A small camera looks out through the rubber pad in a robot hand's palm. Design the piece that frames it and holds its window. All depths are measured inward from the pad's face.

- Window: glass, 6.1 mm across, 0.5 mm thick, bonded.
- Lens: 5.2 mm across, its front at 1.3 mm; the camera's body begins at 4.0 mm. Nothing may press on either.
- Plastic shell: a 7.9 mm hole, opened to 9.9 mm in front of a face at 2.3 mm.
- Pad: a 7.6 mm opening; its underside lies at 1.4 mm.
- Objects gripped in the palm must not scratch the glass or push the piece in.
- 200 a year, dry rooms.

Everything here is round, so the ring is turned from 7075 aluminium in one small piece.

A push from the palm has to end in the shell. A flange 9.5 mm across and 0.6 mm thick therefore bears on the face at 2.3 mm, and the pad's edge covers it. The body is 7.5 mm across and 2.8 mm long. Its front lies 0.5 mm under the pad's face, so a flat object meets rubber first. Its back ends 0.7 mm before the camera's body.

The 5.6 mm bore leaves 0.2 mm round the lens. In front it opens to 6.2 mm, 0.6 mm deep, which sinks the window by 0.1 mm and leaves a ledge 0.3 mm wide for the bond.

Depth alone would not keep a window of plain glass from scratches. It lies 0.6 mm under the pad's face, and a ball 24 mm across dips 0.62 mm into the pad's 7.6 mm opening, even before the rubber yields; smaller balls and corners reach deeper. The window can't sink clear of them, with the lens only 0.2 mm behind it. The window's designer is therefore asked to replace the glass, before the hand is made, with sapphire, which steel and sand don't scratch. It keeps the size of 6.1 x 0.5 mm, and the ring's seat and bond suit it as they are. The model below has only the ring.

The model, in FreeCAD:

```python
"""Camera ring. z = 0 is the back of its flange, 2.3 under the pad's face, and +z points out of the palm. A push on the ring presses
the flange on the shell; it touches the camera nowhere. RING_FRONT and RING_SEAT are places in the hand, where the pad's face lies at -15.4."""

import FreeCAD as App
import Part
from FreeCAD import Vector

ROOM = 0.2  # round the lens
FLOAT = 0.1  # from the ring's front down to the window
LEAD_IN = 0.2
RING_D = 7.5
RING_BORE = 6.2  # round the window: sapphire, 6.1 across
RING_FRONT = -14.9
RING_FLANGE, RING_SEAT, RING_L, WINDOW_T = (9.5, 0.6), -13.1, 2.8, 0.5  # its flange bears on the shell, from the front
LENS_D = 5.2

front = RING_SEAT - RING_FRONT
back = Vector(0, 0, front - RING_L)
part = Part.makeCylinder(RING_D / 2, RING_L, back)
part = part.makeChamfer(LEAD_IN, [e for e in part.Edges if isinstance(e.Curve, Part.Circle)])
part = part.fuse(Part.makeCylinder(RING_FLANGE[0] / 2, RING_FLANGE[1]))
part = part.cut(Part.makeCylinder((LENS_D + 2 * ROOM) / 2, RING_L, back))
part = part.cut(Part.makeCylinder(RING_BORE / 2, WINDOW_T + FLOAT, Vector(0, 0, front - WINDOW_T - FLOAT)))

result = part.removeSplitter()
Part.show(result)
```
